Inside a sealed diving lamp, light that leaves the LED board sideways has to be turned forward through the window. Datum: the board's front face, z toward the window.
- Lamp body: 30 mm bore, ending at z 11.9 in the window's seat.
- Window gasket: rubber ring on that seat, 28 mm inside and 36 mm outside, pressed down by the window.
- Board: 29 mm diameter, so it can lie 0.5 mm off centre. Its live pads stay within a 23.8 mm circle; keep 0.5 mm away from them with all play taken up.
- Nothing may rattle under a 10 g shock.
- The board may reach 77 °C in air before its breaker opens.
- 4,000 a year.

Since the pads are live and a metal reflector stands on the board, the foot's bore comes first. The pads reach 11.9 mm from the board's centre. The board can shift by 0.5 mm and the reflector by 0.1 mm, and 0.5 mm must remain, so the radius is 13 mm and the bore 26 mm.

The outside is 29.8 mm, an easy fit in the body. From the foot the bore opens evenly to 27.6 mm at the mouth, nearly 4° a side, which tips the light forward and still leaves a 1.1 mm rim.

At 11.9 mm long, the ring ends flush with the window's seat. The gasket overlaps its rim and presses it onto the board, but the window squeezes the gasket by only 0.1 mm. A board 0.08 mm thinner than drawn, on a thermal pad 0.05 mm thinner than drawn, already leaves the ring loose, so the gasket alone does not rule out a rattle. Three small dots of neutral-cure silicone between foot and board, cured before the window goes in, must hold it. The ring weighs about 4 g, so a 10 g shock pulls on them with only 0.4 N.

Turned from 6061-T6 tube and polished, it needs no separate mirror coating and does not mind 77 °C.

CAD program (FreeCAD, mm):

```python
"""Reflector."""

import FreeCAD as App
import Part
from FreeCAD import Vector

APERTURE = 30
GLASS_T = 6
GASKET_T = 0.5
GLASS_SEAT = GLASS_T + 1.6 * GASKET_T
LAMP_FLOOR = 20
LED_BOARD_T = 0.8
THERMAL_T = 0.5


def turned(*profile):
    """A solid about z from the corners (r, z) of its half section."""
    points = [Vector(r, 0, z) for r, z in profile]
    face = Part.Face(Part.makePolygon(points + points[:1]))
    return face.revolve(Vector(0, 0, 0), Vector(0, 0, 1), 360)


REFLECTOR_LENGTH, REFLECTOR_D, REFLECTOR_BORES = LAMP_FLOOR - THERMAL_T - LED_BOARD_T - GLASS_SEAT, APERTURE - 0.2, (26, 27.6)  # its foot stands outside the LED board's pads

small, large = REFLECTOR_BORES
result = turned((small / 2, 0), (REFLECTOR_D / 2, 0), (REFLECTOR_D / 2, REFLECTOR_LENGTH), (large / 2, REFLECTOR_LENGTH))
Part.show(result)
```
